- Holds the dome of a wire plant cover shut, opposite its hinge. 60,000 a year.
- Datum, in a radial plane: the middle of the dome's rim, 3 mm wire, 81 mm from the cover's axis, z = 0.
- It takes hold of the body's ring, 3 mm wire, same radius, z = −3.2 mm. The rings may be 1 mm out of flat.
- It sits on a 3 mm dome rib inside the rim. The rib leans in 21° for about 31 mm, then follows an arc of 72 mm radius centred on the cover's axis at z = 1.9 mm.
- Netting of 1 mm wire covers the rib; one cell is open from 30 to 49 mm up the wall.
- The same netting covers the body; at the catch one cell is open from the body's ring to 20 mm down the wall, and the hook enters there.
- A 4 mm band will clamp it to the rib, with its lower edge 35 mm up.
- It must hold 50 N upward, and open and shut with a gloved hand at 30 N or less.

A leaf that snaps needs spring metal: 301 stainless flat wire, 5 × 0.7 mm. Welding softens it, so the 13 mm foot is spot-welded only at its tail, and the band at the root takes the bending.

From the foot, curved to the rib, the leaf steps out over the netting and runs down against the rim. The hook passes under the body's ring with 1.5 mm of play for uneven rings, and reaches 8° past level, so that a pull seats it.

To clear the ring the nose moves 6.0 mm, after about 1.4 mm of preload. Over 43 mm that takes 7.7 N and gives 811 MPa at a rigid root; full-hard strip bears about 965. Formed just to touch the rim, the leaf would have none of that preload, so it is formed 2° further in, turned about the root. The program draws this free shape, with the hook 10° past level and the ramp at 52°; the rim pushes the leaf back out as the catch is fitted.

Below the hook a 14 mm ramp at 50° lets the ring push the leaf aside as the dome shuts. The 270° curl gives a finger a blunt grip. Bends are 2.8 mm inside, four thicknesses. The 50 N hold needs testing.

CAD program (CadQuery, mm):

```python
"""Catch, as formed, before the rim pushes it out; x runs out from the cover's axis, z up from the middle of the dome's rim."""

from math import copysign, cos, degrees, radians, sin, tan
import cadquery as cq

WIRE = 3
SET_DOWN = 0.05
JOINT_R = 81  # the body's top ring and the dome's rim
JOINT_GAP = 0.2  # they lie on each other, with room for their two coats
DOME_R = 72
DOME_LEAN = 21  # of the dome's straight skirt
CATCH_T = 0.7
CATCH_W = 5
CATCH_H = 35  # from the rim up the rib to the leaf's root
CATCH_FOOT = 13  # it lies along the rib above the root, and is welded at its tail only
CATCH_STEP = 35  # degrees; it steps up from its foot to pass over the netting
CATCH_PLAY = 1.5  # under the top ring, for rings that are out of flat
CATCH_PAST = 8  # degrees; the hook reaches past the ring's underside, so that a pull seats it
CATCH_RAMP = 14
CATCH_SLOPE = 50  # of the ramp, which the top ring pushes aside as the dome shuts
CATCH_CURL = 270  # the finger grip
CATCH_PRELOAD = 2  # degrees; the leaf is formed further in than it sits, and presses on the rim
RIB_LIFT = SET_DOWN - WIRE  # the ribs lie inside the rings
RING_PITCH = WIRE + JOINT_GAP
SHELL_R = DOME_R - RIB_LIFT  # the dome through the middle of its rim
SHELL_ARC = SHELL_R * radians(90 - DOME_LEAN)
SKIRT = (JOINT_R - SHELL_R * cos(radians(DOME_LEAN))) / sin(radians(DOME_LEAN))
RIM_S = SHELL_ARC + SKIRT
DOME_Z = SKIRT * cos(radians(DOME_LEAN)) - SHELL_R * sin(radians(DOME_LEAN))  # its centre, over the rim
CATCH_R = 4.5 * CATCH_T  # four thicknesses inside
FOOT_LIFT = RIB_LIFT + (WIRE + CATCH_T) / 2
ROOT_S = RIM_S - CATCH_H


def polar(r, angle):
    return cq.Vector(r * cos(radians(angle)), r * sin(radians(angle)))


def on_dome(s, lift):
    """A point s down the dome's round part from its top, and lift outside it."""
    return cq.Vector(0, DOME_Z) + polar(SHELL_R + lift, 90 - degrees(s / SHELL_R))


def bend(start, heading, angle):
    """The middle and the end of a bend that leaves start along heading; a positive angle turns left."""
    side = copysign(90, angle)
    centre = start + polar(CATCH_R, heading + side)
    return [centre + polar(CATCH_R, heading - side + a) for a in (angle / 2, angle)]


def catch_path():
    """Foot, step, a leaf that bears on the rim, a hook, its ramp, and a curl for the finger."""
    lean = radians(DOME_LEAN)
    tail, middle, root = (on_dome(ROOT_S - s, FOOT_LIFT) for s in (CATCH_FOOT, CATCH_FOOT / 2, 0))
    hook_z = CATCH_R * (1 + sin(lean)) - RING_PITCH - (WIRE + CATCH_T) / 2 - CATCH_PLAY
    hook = cq.Vector(JOINT_R + (WIRE + CATCH_T) / 2 / cos(lean) - hook_z * tan(lean), hook_z)

    # for the preload, the leaf and all below it are turned in about the root
    arm = hook - root
    hook = root + polar(arm.x, -CATCH_PRELOAD) + polar(arm.y, 90 - CATCH_PRELOAD)

    root_heading = -degrees(ROOT_S / SHELL_R)
    step = bend(root, root_heading, CATCH_STEP)

    # the knee, where the line of the step meets the line of the leaf
    heading = root_heading + CATCH_STEP
    leaf_heading = DOME_LEAN - 90 - CATCH_PRELOAD
    along, up = polar(1, heading), polar(1, 180 + leaf_heading)
    reach = (hook - step[1]).cross(up).z / along.cross(up).z
    turn = leaf_heading - heading
    knee_start = step[1] + along * (reach - CATCH_R * tan(radians(abs(turn) / 2)))
    knee = bend(knee_start, heading, turn)

    seat = bend(hook, leaf_heading, -90 - DOME_LEAN - CATCH_PAST)
    nose = bend(seat[1], -180 - CATCH_PAST - CATCH_PRELOAD, 180 + CATCH_PAST - CATCH_SLOPE)
    ramp = nose[1] + polar(CATCH_RAMP, -CATCH_SLOPE - CATCH_PRELOAD)
    curl = bend(ramp, -CATCH_SLOPE - CATCH_PRELOAD, CATCH_CURL)

    return (
        cq.Workplane("XZ")
        .moveTo(tail.x, tail.y)
        .threePointArc(middle, root)
        .threePointArc(*step)
        .lineTo(knee_start.x, knee_start.y)
        .threePointArc(*knee)
        .lineTo(hook.x, hook.y)
        .threePointArc(*seat)
        .threePointArc(*nose)
        .lineTo(ramp.x, ramp.y)
        .threePointArc(*curl)
        .wire()
        .val()
    )


path = catch_path()
width = CATCH_W
thickness = CATCH_T
across = (0, 1, 0)

result = (
    cq.Workplane(cq.Plane(origin=path.startPoint(), xDir=across, normal=path.tangentAt(0)))
    .rect(width, thickness)
    .sweep(path)
)
```
